Please design the filter piece for the end wall of a pool robot's dirt basket. It must stop everything over 0.2 mm and let water through freely. Each robot has four, so 120,000 a year.

The wall is PP, 2 mm thick, and is moulded round the margin of your piece, which lies flat in the tool. Coordinates are (y, z) in the wall's plane, in mm, with z up from the pool floor. Two windows need covering:

- lower: (65, 51), (79.5, 51), (80, 74.5), (122, 118), (64.5, 118)
- upper: (64.5, 124), (126, 124), (130, 130), (130, 188), (64, 188)

The neighbouring walls' inner faces lie at y 58.6 near the bottom and y 56 near the top, at y 86 below z 72 and at y 137 above z 125, with a straight slope between the last two. Stay clear of them. Expect chlorinated water, grit and rinsing with a hose.

A woven polyester monofilament cloth with 180 micron openings stops 0.2 mm grains and rinses clean. It is 0.5 mm thick, which leaves 1.5 mm of the 2 mm wall behind it.

One piece covers both windows, and the bar between them grips it across the middle. Two separate pieces would double the handling and leave only a 6 mm bar for two margins.

The outline follows the windows 3 to 5 mm outside their edges, which is the margin that the plastic holds. It stays over 2 mm from the neighbouring walls, so the cloth doesn't have to fold into a corner of the mould. The corners have a radius of 2 mm. The shape is flat with no holes, so a simple die cuts it from the roll.

The model, in FreeCAD:

```python
"""End filter mesh, drawn lying flat: x is the wall's y, y is its height z, and the thickness runs along z."""

import math
import FreeCAD as App
import Part
from FreeCAD import Vector

MESH = 0.5


def outline(corners):
    """A closed wire of lines and arcs."""
    points = [Vector(x, y, 0) for x, y, radius in corners]
    runs = []
    for k, point in enumerate(points):
        radius = corners[k][2]
        into = (point - points[k - 1]).normalize()
        away = (points[(k + 1) % len(points)] - point).normalize()
        turn = into.getAngle(away)
        leg = radius * math.tan(turn / 2)
        crest = point + (away - into).normalize() * (radius / math.cos(turn / 2) - radius)
        runs.append((point - into * leg, crest, point + away * leg))
    edges = []
    for (start, crest, end), after in zip(runs, runs[1:] + runs[:1]):
        edges.append(Part.Arc(start, crest, end).toShape())
        edges.append(Part.LineSegment(end, after[0]).toShape())
    return Part.Wire(edges)


END_MESH = [(62, 46), (83, 46), (83.5, 73), (133, 125), (134, 193), (60, 193)]
corners = [(*p, 2) for p in END_MESH]

mesh = Part.Face(outline(corners)).extrude(Vector(0, 0, MESH))

result = mesh
Part.show(result)
```
